An outdoor robot runs on tubeless 330 × 80 mm tyres. This part joins the tyre to a driven hub. 800 are needed a year.

Distances run outward from the tyre's middle plane.

- Tyre seat to ETRTO 9 × 2.50: 63.5 mm between flanges, seats of 227.8 mm diameter with 5° taper, flanges of 254 mm.
- The tyre is levered on by hand and must hold air. A TR412 snap-in valve must be reachable from outside.
- Hub: flat face at 20 mm, 79 mm in diameter, with a 44 mm pilot 3 mm long and five M8 threads on a 63 mm circle.
- The axle's end and its nut, up to 36 mm in diameter, reach out to 33 mm. A pressed-in cap covers them.
- A bearing housing of 56 mm diameter reaches in from the robot's side to 8 mm.
- Loads at the tyre: 392 N radial, 314 N sideways; 45 N m peak torque.
- Rain, grit, and kerb knocks.

A deep dish 254 mm across and 78 mm wide would turn mostly to chips if cut from solid, so it is sand cast in A356, heat treated to T6, and turned on both sides. The pattern is a plain dish; the spokes are milled afterwards.

The tyre's bead must pass the flange by hand. With one side lying in a well of 100 mm radius, the opposite side reaches 227.8 - 100 = 127.8 mm, just past the 127 mm flange. That fixes the well. Low rounded humps keep the beads on their seats.

The barrel is 3 mm thick under the well. The disc sits outboard, so the bearing housing has free room inside. Five spokes, 36 mm wide and 8 mm deep, are each split by a 14 mm slot. The valve hole, 11.5 mm, lies in the well behind a window between two spokes.

The 44 mm bore is 8 mm long: the hub's pilot takes 3 mm and the rest holds the cap. Spoke strength under side load and airtightness are still to be tested.

CAD program (CadQuery, mm):

```python
"""Rim. Five twin spokes."""

import math
import cadquery as cq

CLEAR = {3: 3.4, 4: 4.5, 5: 5.5, 6: 6.6, 8: 9.0}  # ISO 273 medium
RIM_LIP_R, RIM_HALF, RIM_DISH = 127, 39, 35
RIM_SEAT_R, RIM_WIDTH, BEAD_W, HUMP_W, HUMP_H = 113.9, 63.5, 9, 3, 0.8  # ETRTO rim 9 x 2.50, with flat humps for a tubeless tyre
SEAT_TAPER, HEEL_ROUND, LIP_ROUND, HUMP_ROUND = 5, 2.5, 6, 1.5  # the cone that a bead wedges on, and the radii that it lies and works against
RIM_DROP_R, RIM_WALL = 100, 3  # a bead that lies in the drop centre passes the lip opposite
RIM_INSIDE_R = RIM_DROP_R - RIM_WALL
RIM_BACK, RIM_WEB, RIM_PAD, RIM_FACE = 20, 25, 28, 33
SPOKES, SPOKE_W, SPOKE_SLOT = 5, 36, 14
WHEEL_BOLT_R, WHEEL_PILOT_R = 31.5, 22


def chamfered(profile):
    """Plain corners of a profile; a third number is that corner's chamfer."""
    points = []
    for before, corner, after in zip(profile[-1:] + profile[:-1], profile, profile[1:] + profile[:1]):
        if len(corner) == 2:
            points.append(corner)
            continue
        for other in (before, after):
            share = corner[2] / math.dist(corner[:2], other[:2])
            points.append(tuple(a + (b - a) * share for a, b in zip(corner[:2], other[:2])))
    return points


RIM_WELL = RIM_WIDTH / 2
RIM_TOE_R = RIM_SEAT_R - BEAD_W * math.tan(math.radians(SEAT_TAPER))
RIM_BEAD, RIM_RAMP, HUMP_R = RIM_WELL - BEAD_W, RIM_WELL - BEAD_W - HUMP_W, RIM_TOE_R + HUMP_H
RIM_DROP = (HUMP_R - RIM_DROP_R - RIM_RAMP, RIM_RAMP - 4)  # the drop centre's floor
RIM_WINDOW = RIM_DROP[1] + RIM_WALL  # the windows end here, on the drop centre's outer wall
RIM_INSIDE = [(RIM_TOE_R - RIM_WALL, -RIM_RAMP - 0.5), (RIM_INSIDE_R, RIM_DROP[0] - 1.3)]
RIM_ROUNDS = {(HUMP_R, RIM_RAMP): HUMP_ROUND, (HUMP_R, RIM_BEAD - HUMP_W / 2): HUMP_ROUND, (RIM_TOE_R, RIM_BEAD): HEEL_ROUND, (RIM_SEAT_R, RIM_WELL): HEEL_ROUND,
              (RIM_LIP_R, RIM_WELL): LIP_ROUND}  # hump, seat and flange of one side, each corner with its radius
RIM_SIDE = [*RIM_ROUNDS, (RIM_LIP_R, RIM_HALF, 0.5), (RIM_LIP_R - 3, RIM_HALF), (RIM_LIP_R - 7, RIM_DISH)]
RIM_FRONT = [*RIM_SIDE[-2:], (113, RIM_DISH), (111, RIM_FACE), (47, RIM_FACE), (42, RIM_PAD)]
RIM = [(WHEEL_PILOT_R, RIM_BACK, 0.5), (45, RIM_BACK), (54, RIM_WEB), (RIM_INSIDE_R, RIM_WEB, 2), *RIM_INSIDE[::-1], (RIM_INSIDE[0][0], -RIM_DISH, 1),
       *[(p[0], -p[1], *p[2:]) for p in RIM_SIDE[::-1]], (RIM_DROP_R, RIM_DROP[0]), (RIM_DROP_R, RIM_DROP[1]), (HUMP_R - 4, RIM_DROP[1]),
       *RIM_SIDE[:-2], *RIM_FRONT, (WHEEL_PILOT_R, RIM_PAD, 0.5)]


def rim_section():
    points = chamfered(RIM)
    section = cq.Sketch().polygon(points + points[:1])
    for corner, radius in RIM_ROUNDS.items():
        section.reset().vertices().filter(lambda v: math.dist((v.X, abs(v.Y)), corner) < 0.01).fillet(radius)
    return section.reset()


rim = cq.Workplane("XZ").placeSketch(rim_section()).revolve(360, (0, 0, 0), (0, 1, 0))

# windows between the spokes, and a slot in each spoke; the first spoke points along +y
window_plane = cq.Plane((0, 0, RIM_WINDOW), (0, 1, 0), (0, 0, 1))
window_depth = RIM_FACE - RIM_WINDOW
spokes = cq.Workplane(window_plane).polarArray(85, 0, 360, SPOKES).rect(90, SPOKE_W).extrude(window_depth)
windows = (
    cq.Workplane(window_plane)
    .circle(108)
    .circle(51)
    .extrude(window_depth)
    .cut(spokes)
    .edges("|Z")
    .fillet(7)
)
slots = cq.Workplane(window_plane).polarArray(81, 0, 360, SPOKES).slot2D(52, SPOKE_SLOT).extrude(window_depth)
rim = rim.cut(windows).cut(slots)

# the mouths of windows and slots; the face's own round edges are centred on the axis
rim = (
    rim.edges()
    .filter(lambda e: abs(e.Center().z - RIM_FACE) < 0.01 and math.hypot(e.Center().x, e.Center().y) > 40)
    .chamfer(2.5)
)

bolt_holes = (
    cq.Workplane("XY", origin=(0, 0, RIM_BACK))
    .polarArray(WHEEL_BOLT_R, 90 + 180 / SPOKES, 360, SPOKES)
    .circle(CLEAR[8] / 2)
    .extrude(RIM_PAD - RIM_BACK)
)
valve_hole = cq.Workplane("XZ", origin=(0, 1 - RIM_INSIDE_R, 6)).circle(11.5 / 2).extrude(7)  # for a TR412 snap-in valve
rim = rim.cut(bolt_holes).cut(valve_hole)

result = rim
```
